Facing the inlet of a cryopump, this panel closes the lower end of a 15 K array and freezes nitrogen and argon on itself. Its seat is a 54 mm disc of indium foil under the flat floor of a cone, whose outer wall is 67.6 mm across at the foot; four M4 screws on a 45 mm circle come up from below through both into the cold stage, and the cone's brim starts 36.5 mm above the seat and rises outward at 30 degrees. A louver below screens a circle 115 mm across as seen along the axis, beyond which the panel would look straight at the warm inlet; the array's whole heat load is at most 1.8 W, the pump is warmed to 50 °C every few weeks, and 400 panels a year are required.

What counts here is cold area inside the louver's shadow. The panel is a flat disc with a rim flared upward at 30 degrees, parallel to the brim above. The flare brings the area facing the inlet to more than twice that of the disc alone. At 105 mm across, the panel stays 5 mm inside the edge of the shadow.

The flare starts at 70 mm diameter, so the cone's foot, 67.6 mm across, lies wholly over the flat and does not ride up on the bend. Four 4.5 mm holes take the screws, which press the floor onto the indium.

The material is OFHC copper, 0.8 mm thick. Even if the panel took the array's whole load, the drop from the foil's edge to the rim would be 1.8 W × ln(52/27) / (2π × 1,000 W/m K × 0.8 mm) = 0.2 K.

It is spun over a simple mandrel with 2 mm corners, then drilled. Nickel plating keeps the copper from tarnishing and the surface bright.

The part in build123d (millimetres):

```python
"""Array cover."""

from collections import namedtuple
from math import cos, radians, sin, tan
from build123d import *

STATION_2_PCD = 45
PANEL_T = 0.8
SPIN_R = 2
COLLAR_R = 33
CONE_SLOPE = 30
Holes = namedtuple("Holes", "at way d depth pitch kind", defaults=(0, "through"))
UP = (0, 0, 1)


def polar(r, angle, z=0):
    return r * cos(radians(angle)), r * sin(radians(angle)), z


def on_circle(pcd, angles, z=0):
    return [polar(pcd / 2, a, z) for a in angles]


def evenly(n, first=0):
    return [first + 360 * k / n for k in range(n)]


CORNERS = evenly(4, 45)
PANEL_HOLES = [Holes(on_circle(STATION_2_PCD, CORNERS, -PANEL_T), UP, 4.5, PANEL_T)]
STANDING = (Align.CENTER, Align.CENTER, Align.MIN)
CUT = Mode.SUBTRACT


def drill(*groups):
    for h in groups:
        with Locations(*[Plane(mouth, z_dir=h.way) for mouth in h.at]):
            Cylinder(h.d / 2, h.depth, align=STANDING, mode=CUT)
            if h.pitch and h.kind == "blind":
                Cylinder((h.d - h.pitch) / 2, h.depth + 2 * h.pitch, align=STANDING, mode=CUT)
            if h.kind == "reamed":
                Cylinder(h.d / 2 - 0.1, h.depth + 1, align=STANDING, mode=CUT)
            if h.kind == "pointed":
                with Locations((0, 0, h.depth)):
                    Cone(h.d / 2, 0, 0.3 * h.d, align=STANDING, mode=CUT)


def spun(mandrel, thickness=PANEL_T, corner=SPIN_R):
    with BuildSketch(Plane.XZ) as section:
        with BuildLine():
            FilletPolyline(*mandrel, radius=corner)
            offset(amount=thickness, side=Side.RIGHT)
        make_face()
    revolve(section.sketch, Axis.Z)


COVER_MANDREL = [(0, 0), (COLLAR_R + 2, 0), (COLLAR_R + 19, 17 * tan(radians(CONE_SLOPE)))]

with BuildPart() as p:
    spun(COVER_MANDREL)
    drill(*PANEL_HOLES)

result = p.part
```
